A short shaft brings the last axis's drive into a robot's wrist. It lies on the wrist's tilt axis, with a belt pulley outside and a bevel gear inside. Distances are from the wrist's centre outward.

- The bevel gear has a 10 mm keyed bore and set screws. Its back is at 29.5, its key's middle at 23, and nothing may reach inside 15 mm, where the mating gear's shaft comes close.
- Two bearings, 10 × 22 × 6, sit at 29.5 to 35.5 and 51 to 57. Their inner rings are 13.8 mm across.
- The pulley has an 8 mm keyed bore. It starts at 59, and its end washer seats at 70.8, drawn up by an M3 screw.

Both keys are 3 × 3 × 10 and stand 1.2 mm out of the shaft. The tool's peak torque of 33 N m, over a 50:1 reducer, leaves 0.66 N m here, reversing, at up to 3,600 rpm. The belt pulls sideways. 300 a year.

At 0.66 N m the bores of gear and pulley set the diameters, not strength. The shaft is 9.99 mm from 16 to 57 mm, for the gear and both bearings, then 7.98 mm for the pulley.

Between them a 13 mm collar, 2 mm wide, does two jobs. It stops against the outer bearing's inner ring without touching the rest of the bearing, and it gives the pulley a shoulder. With the bevel gear's back against the other bearing, the shaft is held both ways.

It ends at 70.5 mm, 0.3 mm short of the washer's seat, so the screw clamps the pulley and not the shaft's end.

The weak place is there: between the 1.8 mm deep keyway and the M3 thread only about 0.7 mm of steel remains. That is why I choose 42CrMo4. It is turned from both ends in collets, with keyways milled and the thread drilled in a jig.

CAD program (build123d, mm):

```python
"""J6 cross shaft."""

import math
from collections import namedtuple
from build123d import *

Wave = namedtuple("Wave", "flange flange_z0 flange_z1 pcd count screw body body_z0 body_z1 out out_pcd out_count out_screw shaft end bore")
J5_WAVE = Wave(80, -31, -26, 72, 12, 3, 63, -35, -5, 48, 26, 8, 4, 8, -44.5, 0)
J5_OUT_Y = 26
Motor = namedtuple("Motor", "frame flange_t pcd screw pilot pilot_l shaft shaft_l length cap cap_l rotor stack plug key_z key_l")
WRIST_MOTOR = Motor(40, 5, 46, 3, 30, 2.5, 8, 25, 82, 37, 18, 19, 44, 180, 7, 16)
Key = namedtuple("Key", "width out room")
KEYS = {8: Key(3, 1.2, 1.4), 10: Key(3, 1.2, 1.4), 14: Key(5, 2, 2.3), 19: Key(6, 2.5, 2.8), 30: Key(3, 1.2, 1.4)}
KEY_L = 10
PULLEY_Y = 59
TRUNNION_END = 57
BEVEL_BORE = 10
BEVEL_FRONT = 16
BEVEL_KEY = 23
PITCH = {3: 0.5, 4: 0.7, 5: 0.8, 6: 1, 8: 1.25, 10: 1.5, 12: 1.75, 16: 1.5, 20: 1.5, 32: 1.5, 40: 1.5}  # from 16: gland threads


def polar(r, angle):
    return r * math.cos(math.radians(angle)), r * math.sin(math.radians(angle))


def slab(plane, u, v, width, height, corner, turn=0):
    """A rectangle with round corners about u, v on a plane."""
    with BuildSketch(plane) as s:
        with Locations((u, v)):
            RectangleRounded(width, height, corner, rotation=turn)
    return s.sketch


def outline(plane, points, corner=0):
    with BuildSketch(plane) as s:
        with BuildLine():
            Polyline(*points, close=True)
        make_face()
        if corner:
            fillet(s.vertices(), corner)
    return s.sketch


def half_section(points):
    """Radius, height points, to revolve about z."""
    return outline(Plane.XZ, points)


FRONT = (1, 0, 0)
UP = (0, 0, 1)
STANDING = (Align.CENTER, Align.CENTER, Align.MIN)
Holes = namedtuple("Holes", "way points d depth kind lead", defaults=("drill", 0))
Flat = namedtuple("Flat", "way point along length width above corner", defaults=(0,))
Slot = namedtuple("Slot", "way start end width depth")


def seat(point, way, along=None):
    """The frame at a point whose z is the given way."""
    return Location(Plane(origin=point, x_dir=along, z_dir=way))


def step(point, way, by):
    return tuple(p + by * w for p, w in zip(point, way))


def oblong(plane, u, v, length, width):
    with BuildSketch(plane) as s:
        with Locations((u, v)):
            SlotOverall(length, width)
    return s.sketch


def circle_of(centre, way, pcd, angles):
    """Points of a bolt circle; angles is a list, or a count and the first angle."""
    if isinstance(angles, tuple):
        angles = [angles[1] + 360 * k / angles[0] for k in range(angles[0])]
    u, v = [k for k in range(3) if not way[k]]
    return [tuple(c + dict(zip((u, v), polar(pcd / 2, a))).get(k, 0) for k, c in enumerate(centre)) for a in angles]


def cut(*features):
    """Takes machined features out of the part being built."""
    for f in features:
        if isinstance(f, Flat):
            with Locations(seat(f.point, f.way, f.along)):
                if not f.corner:
                    Box(f.length, f.width, f.above, align=STANDING, mode=Mode.SUBTRACT)
            if f.corner:
                extrude(slab(Plane(seat(f.point, f.way, f.along)), 0, 0, f.length, f.width, f.corner), f.above, dir=f.way, mode=Mode.SUBTRACT)
            continue
        if isinstance(f, Slot):
            run = Vector(f.end) - Vector(f.start)
            extrude(oblong(Plane(seat(f.start, f.way, run)), run.length / 2, 0, run.length + f.width, f.width), -f.depth, dir=f.way, mode=Mode.SUBTRACT)
            continue
        r = f.d / 2
        points = [(0, 0), (r + f.lead, 0), (r, -f.lead), (r, -f.depth)] if f.lead else [(0, 0), (r, 0), (r, -f.depth)]
        if f.kind == "tap":  # drilled three pitches past the thread
            core, floor = (f.d - PITCH[f.d]) / 2, -f.depth - 3 * PITCH[f.d]
            points += [(core, -f.depth), (core, floor), (0, floor - 0.36 * core)]
        elif f.kind == "ream blind":  # drilled 2 past the reamer
            points += [(r - 0.1, -f.depth), (r - 0.1, -f.depth - 2), (0, -f.depth - 2 - 0.36 * r)]
        else:
            points.append((0, -f.depth))
        tool = Solid.revolve(half_section(points).face(), 360, Axis.Z)
        add([tool.moved(seat(p, f.way)) for p in f.points], mode=Mode.SUBTRACT)


def turned(points):
    """Revolves radius, height points about z in the part being built."""
    revolve(half_section(points), Axis.Z)


Turned = namedtuple("Turned", "outside bore cuts")
EDGE = 0.5  # chamfer on ends and shoulders


def stepped(steps, sign, edge=EDGE):
    """The radius, z points of a row of diameters, with a chamfer on both ends and, except in a bore, on each shoulder that stands out; sign is -1 for a bore."""
    points = []
    for k, (d, z0, z1) in enumerate(steps):
        for z, other, way in ((z0, k - 1, 1), (z1, k + 1, -1)):
            end = not 0 <= other < len(steps)
            proud = d and (end or sign * (d - steps[other][0]) > 4 * EDGE and sign > 0)
            points += [(d / 2 - sign * edge, z), (d / 2, z + way * edge)][::way] if proud else [(d / 2, z)]
    return points


def turn(piece):
    turned(stepped(piece.outside, 1) + stepped(piece.bore, -1)[::-1])


def bolt_circle(z, way, pcd, angles, d, depth, kind="drill"):
    return Holes(way, circle_of((0, 0, z), way, pcd, angles), d, depth, kind)


def key_seat(shaft, z, way=FRONT):
    """The keyway about z in a shaft."""
    key = KEYS[shaft]
    return Slot(way, *[step((0, 0, z + k * (KEY_L - key.width) / 2), way, shaft / 2) for k in (-1, 1)], key.width, key.width - key.out)


CROSS_END = J5_OUT_Y - J5_WAVE.end
CROSS_SHAFT = Turned([(BEVEL_BORE - 0.01, BEVEL_FRONT, TRUNNION_END), (13, TRUNNION_END, PULLEY_Y), (WRIST_MOTOR.shaft - 0.02, PULLEY_Y, CROSS_END)], [(0, BEVEL_FRONT, CROSS_END)],
                     {"gear keyway": key_seat(BEVEL_BORE, BEVEL_KEY), "pulley keyway": key_seat(WRIST_MOTOR.shaft, (PULLEY_Y + CROSS_END) / 2),
                      "end thread": bolt_circle(CROSS_END, UP, 0, [0], 3, 8, "tap")})
piece = CROSS_SHAFT

with BuildPart() as part:
    turn(piece)
    cut(*piece.cuts.values())

result = part.part
```
